A ratchet winds the closing springs of a circuit breaker, with one pawl that pushes the wheel and another that holds it, both the same part, so 600 a year. From the pawl's pivot, a stud of Ø11.94 with 10.3 mm of length for it, the wheel's centre lies 62 mm ahead and 79 mm to one side; the wheel is 10 mm thick, and its radial tooth faces run from radius 66 to 75 mm with 1.3 mm root fillets. The faces stand 12° apart, and behind a land of 0.6° at its tip each tooth's back slopes straight down to the next one's root. The springs ask up to 88 N m, or 1.2 kN at the tooth, and a small tension spring beside the pawl, fixed 24 mm behind the pivot and 47 mm out on the side away from the wheel, has to keep it engaged.

The pawl should hold by the load itself, not by its small spring. Its flat face meets the tooth about 6.5 mm nearer the wheel than the pivot, so the tooth's push swings the pawl further in.

The nose is rounded by 2.5 mm, more than the root's 1.3 mm, so it can't wedge in the root. The load swings the pawl in until the nose rests on the neighbouring tooth's sloping back, so the nose decides how the flat face lies. Its corner, before rounding, is 65.5 mm from the wheel's centre: there the nose touches that back just as the faces lie flush. At 64.8 mm it would overlap the back by 0.5 mm, and the pawl would stop about half a degree short and bear only on the inner edge of its flat face. At 66 mm it would be 0.3 mm clear, and the pawl would swing a third of a degree too far, onto the edge of the tooth's tip. Nose and flat are ground in one setting, since 0.1 mm of error between them tilts the flat by 0.1°. So about 5 mm of flat face bears: 1200/(5 × 10) = 24 MPa. The neck behind it, about 10 × 10 mm, sees roughly 1200 × 8/167 = 57 MPa in bending.

The body is 10 mm thick like the wheel, which leaves 0.3 mm of play on the stud, and 24 mm wide round the Ø12 bore. A tail carries a Ø6 hole 24 mm behind the pivot for the spring's post, so a pull away from the wheel there turns the nose toward it.

The face rubs at every stroke, so it needs a hard skin over a tough core: 16MnCr5, laser-cut, case-hardened at the nose and ground there. The bore is honed to run on the stud.

The part in CadQuery (millimetres):

```python
"""Pawl."""

import cadquery as cq

WHEEL_T = 10
PIVOT_D = 12
TOOTH_ROOT = 66
PAWL_PIVOT = cq.Vector(79, -62)
PAWL_POST = (1, -24)
PAWL_NOSE = 2.5  # larger than the teeth's root fillets
POST_D = 6


def outline(corners, thickness):
    """A plate with corners (u, v) or (u, v, radius)."""
    plate = cq.Workplane("XY").polyline([corner[:2] for corner in corners]).close().extrude(thickness)
    for corner in corners:
        if len(corner) > 2:
            u, v, radius = corner
            plate = plate.edges(cq.selectors.NearestToPointSelector((u, v, thickness / 2))).fillet(radius)
    return plate


stock = 0

tip = cq.Vector(TOOTH_ROOT - 0.5, stock) - PAWL_PIVOT  # the nose meets the next tooth's back as the flat lies flush
piece = outline(
    [
        (tip.x, tip.y, PAWL_NOSE),
        (-2, 44, 10),
        (-12, 6, 10),
        (-12, -8, 10),
        (-6, -32, 6),
        (8, -32, 6),
        (12, -8, 10),
        (12, 42, 15),
        (tip.x + 10, tip.y),
    ],
    WHEEL_T,
)

result = (
    piece.faces(">Z")
    .workplane(origin=(0, 0, 0))
    .hole(PIVOT_D)
    .pushPoints([PAWL_POST])
    .hole(POST_D)
)
```
